Inside the hollow column of a delivery robot, a round connector has to be held so that the head's cables can be parted from the chassis. Inside, the column is 98 mm wide between steel sides, and its free depth runs from 1.5 to 32.5 mm behind the outer front face; the back is a removable cover.

The socket's body is 20 mm across, its axis runs along the column 18 mm behind that face, and its flange is held by two M3 screws, 15 mm to each side. It faces down. Its four cables are already soldered on and lead up into the head, so it can't be threaded through a closed hole. Joining the plug may take a push of 100 N. One goes into each of 300 robots a year.

Because the cables are already on, the seat must be open on one side, and the removable back decides which. A slot 20.4 mm wide runs in from the rear edge and ends in a half round about the socket's axis, so the socket slides in from behind with its harness.

The tab is a flat piece of 3 mm S235, 98 x 30 mm, laser cut and welded to both sides of the column. It keeps 0.5 mm from the front sheet and from the back cover. The two M3 threads are tapped in the sheet itself, which saves nuts in a narrow place.

Each half of the tab acts as an arm from its weld. 50 N at 34 mm gives 1,700 / 45 = 38 MPa, far below the steel's 235 MPa.

The model, in build123d:

```python
"""Socket tab."""

from build123d import *

SIDES = (1, -1)
FRAME_T = 3
COLUMN_W = 104
COLUMN_D = 34
LINK_Y = 18
LINK_D = 20
LINK_SCREWS = [(s * 15, 0) for s in SIDES]
CAP_L = 30

with BuildPart() as tab:
    with BuildSketch():
        with Locations((0, COLUMN_D / 2)):
            Rectangle(COLUMN_W - 2 * FRAME_T, CAP_L)
        with Locations((0, COLUMN_D)):
            SlotCenterToCenter(2 * (COLUMN_D - LINK_Y), LINK_D + 0.4, rotation=90, mode=Mode.SUBTRACT)
    extrude(amount=FRAME_T)
    with Locations(*[(x, LINK_Y) for x, _ in LINK_SCREWS]):
        Hole(1.5)  # M3

result = tab.part
```
